Grease store for the sliding guides of a small gripper. Each guide plate is anodised aluminium and has two round seats, each 8 mm in diameter and 6 mm deep, with a flat floor. A 1.5 mm feed hole goes through each floor, 3 mm off the seat's centre, into the groove where a jaw slides. The store is filled before it goes in, must push some grease through the feed hole as it seats, and may not stand out of the plate. Later it is refilled through the same feed hole, so it never comes out. It carries no load apart from the arm's accelerations, in a workshop at 5 to 60 °C. Plan for 1,600 a year.

At 1,600 a year this should be one quick part from the lathe, so it is a plain cup turned from brass bar, its bore finished with a flat-bottomed drill, with no thread or lid.

It goes in open end first. Its closed end seals the store from dust and takes the push of the press. The outside is 8.03 mm, a 0.03 mm press in the seat, and the length of 5 mm leaves it 1 mm below the plate's surface.

The bore is 6 mm wide and 4 mm deep, which holds π/4 × 6² × 4 = 113 mm³ of grease and leaves 1 mm of wall and end. The bore's floor must be flat: the point of a common 140° drill is 3 / tan 70° = 1.1 mm long and would break through the end. The feed hole lies 3 mm off centre, partly under the cup's rim. With the 0.2 mm chamfer at its mouth, the bore still uncovers about 0.9 mm of the hole's 1.5 mm width, enough for grease to pass both ways.

CAD program (FreeCAD, mm):

```python
"""Grease cup. Stands on its open end."""

import FreeCAD as App
import Part
from FreeCAD import Vector

EDGE = 0.2
LEAD_IN = 0.3
CUP_D = 8
CUP_L, CUP_BORE, CUP_DEPTH, CUP_PRESS = 5, 6, 4, 0.03

cup = Part.makeCylinder((CUP_D + CUP_PRESS) / 2, CUP_L)
cup = cup.makeChamfer(LEAD_IN, [e for e in cup.Edges if isinstance(e.Curve, Part.Circle)])

cup = cup.cut(Part.makeCylinder(CUP_BORE / 2, CUP_DEPTH))
mouth = [
    e for e in cup.Edges
    if isinstance(e.Curve, Part.Circle)
    and abs(e.Curve.Radius - CUP_BORE / 2) < 1e-6
    and abs(e.Curve.Center.z) < 1e-6
]
cup = cup.makeChamfer(EDGE, mouth)

result = cup
Part.show(result)
```
